Design the cover of a walking robot's body. It carries a payload of 0.25 kg, and students take it off often to reach the controller.

Datum: body centre, y rearward, z = 0 on the frame's rim. The rim is 100 mm wide outside, with 2.4 mm walls, and ends at y 108. Between y −15 and 15, hip posts widen it to x ±57.8. At the rear, two more widen it to (±54.1, 87), and from there its corners are cut off straight to (±36.5, 108). Two M3 threads stand in it at (±29, 101.5).

In front the lid meets the nose, whose roof is 2.4 mm thick, has its top at z 14 and ends at y −77. The nose's rear flanks run from (±42.1, −77) to (±54.1, −87) at the rim, and from (±28.1, −77) to (±44.6, −90.8) at the top. The space under the nose's roof is open to the rear.

Leads inside rise to z 11.4. We make five a year.

Frequent opening asks for few screws. A hook 30 mm wide slides 4 mm under the nose's roof, with 0.4 mm of play, and two M3 screws hold the rear. Four lips reach 3 mm into the frame and centre the lid, 0.2 mm from its walls.

The lid is printed in PLA on its crown. Its sides run out 15 mm over 14 mm of height, so they rise at 43° from the bed and need no support; only the hook and the screw seats do.

The crown is 2.4 mm thick with its underside at z 11.6, which just clears the leads. Its top is level with the nose's roof, so a payload can lie across both. The front edge follows the nose's flanks with a gap of 0.3 mm.

The screw seats keep 2.4 mm under the heads and are open to the rear. The crown also has twelve 4 mm holes and two pairs of shallow grooves.

The model, in CadQuery:

```python
"""Lid. Heights here are 7 mm more than the brief's: the frame's rim lies at z = 7."""

import math
import cadquery as cq

CORNER_HIP_X, CORNER_HIP_Y, CORNER_HIP_ANGLE = 76, 125, 40
M3_CLEAR = 3.4
M3_HEAD_CLEAR = 6.2
COLUMN_D = 9
PLAY = 0.2
WALL = 2.4
HOLDER_IN = -41
HOLDER_W = 30
FLOOR, SEAM, ROOF = -29.6, 7, 21
BODY_HALF_W, BODY_HALF_L = 50, 108
POST_OUT = HOLDER_IN - PLAY
LID_SCREW, LID_SCREW_SEAT = (29, 101.5), SEAM + WALL
NOSE_BACK, NOSE_TOP_FRONT, NOSE_TOP_FACET, NOSE_TOP_SIDE = -77, -105, -46, 6
LID_SIDE = [(51.5, -82.5), (54, -12), (57, -6), (54.5, 86)]
LID_SLOPE, LID_TOP_REAR, LID_REAR_HALF_W = 15, 92, 36.5
LID_HOLE_X, LID_HOLE_YS, LID_HOLE_D = 24.5, (-61, -49, -31, 0, 31, 49), 4
GROOVE_X, GROOVE_W, GROOVE_DEPTH = 3.5, 2, 1
GROOVE_FRONT, GROOVE_REAR = ((14, -57), -30, 14), ((14, 76), 40, 20)
HOOK_W, HOOK_L, HOOK_T, LID_LIP_YS = 30, 4, 2, (-40, 45)


def polar(r, angle):
    return r * math.cos(math.radians(angle)), r * math.sin(math.radians(angle))


def both_sides(points):
    """A closed outline from its half at +x."""
    return [*points, *((-x, y) for x, y in reversed(points))]


def corner_point(u, v=None, y=None):
    """Plan position of a point u outward from the left front leg's hip axis, and v across that or at a given y."""
    c, s = polar(1, CORNER_HIP_ANGLE)
    if v is None:
        v = (y + CORNER_HIP_Y + u * s) / c
    if u is None:
        u = (v * c - y - CORNER_HIP_Y) / s
    return CORNER_HIP_X + u * c + v * s, -CORNER_HIP_Y - u * s + v * c


def pair(x, *ys):
    return [(i * x, y) for y in ys for i in (1, -1)]


def span(x0, x1, y0, y1, z0, z1):
    """A box between six faces."""
    return cq.Workplane("XY", origin=(x0, y0, z0)).box(x1 - x0, y1 - y0, z1 - z0, centered=False)


def ruled_loft(*sections):
    """A faceted solid through outlines, each given with its height."""
    wires = [cq.Wire.makePolygon([cq.Vector(x, y, z) for x, y in outline], close=True) for z, outline in sections]
    return cq.Workplane(obj=cq.Solid.makeLoft(wires, True))


def nose_outline(front, facet, side, grow=0):
    return both_sides([corner_point(facet + grow, y=front - grow), corner_point(facet + grow, side + grow), corner_point(None, side + grow, NOSE_BACK + grow)])


def nose_skin(grow=0):
    """The nose's outer shape: upright to the seam, faceted above it."""
    low = nose_outline(-BODY_HALF_L, POST_OUT, HOLDER_W / 2, grow)
    return ruled_loft((FLOOR, low), (SEAM, low), (ROOF, nose_outline(NOSE_TOP_FRONT, NOSE_TOP_FACET, NOSE_TOP_SIDE, grow)))


nose = nose_skin(0.3)
corner_x, corner_y = LID_SIDE[-1]
facet = (corner_x - LID_REAR_HALF_W) / (BODY_HALF_L - corner_y)
low = [*LID_SIDE, (LID_REAR_HALF_W, BODY_HALF_L)]
high = [*((x - LID_SLOPE, y) for x, y in LID_SIDE), (corner_x - LID_SLOPE - facet * (LID_TOP_REAR - corner_y), LID_TOP_REAR)]
room_x, front = BODY_HALF_W - WALL, LID_SIDE[0][1] - 1
rise = (ROOF - WALL - SEAM) / (ROOF - SEAM)

lid = ruled_loft((SEAM, both_sides(low)), (ROOF, both_sides(high)))
room = ruled_loft(*(
    (z, both_sides([(x, front), (x, y - 8), (x - 8, y)]))
    for z, x, y in ((SEAM, room_x, LID_SCREW[1] - COLUMN_D / 2 - 2), (ROOF - WALL, room_x - rise * LID_SLOPE, corner_y))
))
lid = lid.cut(room).cut(nose)

# A hook under the nose's roof, and four lips inside the frame
under = ROOF - WALL
root = span(-HOOK_W / 2, HOOK_W / 2, NOSE_BACK + 0.3, NOSE_BACK + 5, under - 2 * PLAY - HOOK_T, under)
hook = (
    span(-HOOK_W / 2, HOOK_W / 2, NOSE_BACK - HOOK_L, NOSE_BACK + 0.3, under - 2 * PLAY - HOOK_T, under - 2 * PLAY)
    .edges("<Y and >Z")
    .chamfer(0.8)
)
lips = (
    cq.Workplane("XY", origin=(0, 0, SEAM - 3))
    .pushPoints(pair(room_x - PLAY - 1, *LID_LIP_YS))
    .box(2, 16, 6.5, centered=(True, True, False))
)
lid = lid.union(root).union(hook).union(lips)

holes = (
    cq.Workplane("XY", origin=(0, 0, ROOF))
    .pushPoints(pair(LID_HOLE_X, *LID_HOLE_YS))
    .circle(LID_HOLE_D / 2)
    .extrude(-WALL)
)
lid = lid.cut(holes)

# Two pairs of grooves run along the crown and curve outward at its ends.
for tip, bend, start in (GROOVE_FRONT, GROOVE_REAR):
    groove = (
        cq.Workplane("XY", origin=(0, 0, ROOF))
        .moveTo(GROOVE_X, start)
        .lineTo(GROOVE_X, bend)
        .tangentArcPoint(tip, relative=False)
        .offset2D(GROOVE_W / 2)
        .extrude(-GROOVE_DEPTH)
    )
    lid = lid.cut(groove).cut(groove.mirror("YZ"))

seat = cq.Workplane("XY", origin=(0, 0, LID_SCREW_SEAT))
screw_x, screw_y = LID_SCREW
lid = (
    lid.cut(seat.pushPoints(pair(screw_x, screw_y)).circle(M3_CLEAR / 2).extrude(-WALL))
    .cut(seat.pushPoints(pair(screw_x, screw_y + 5)).rect(M3_HEAD_CLEAR, 10).extrude(ROOF))
    .cut(seat.pushPoints(pair(screw_x, screw_y)).circle(M3_HEAD_CLEAR / 2).extrude(ROOF))
)

result = lid
```
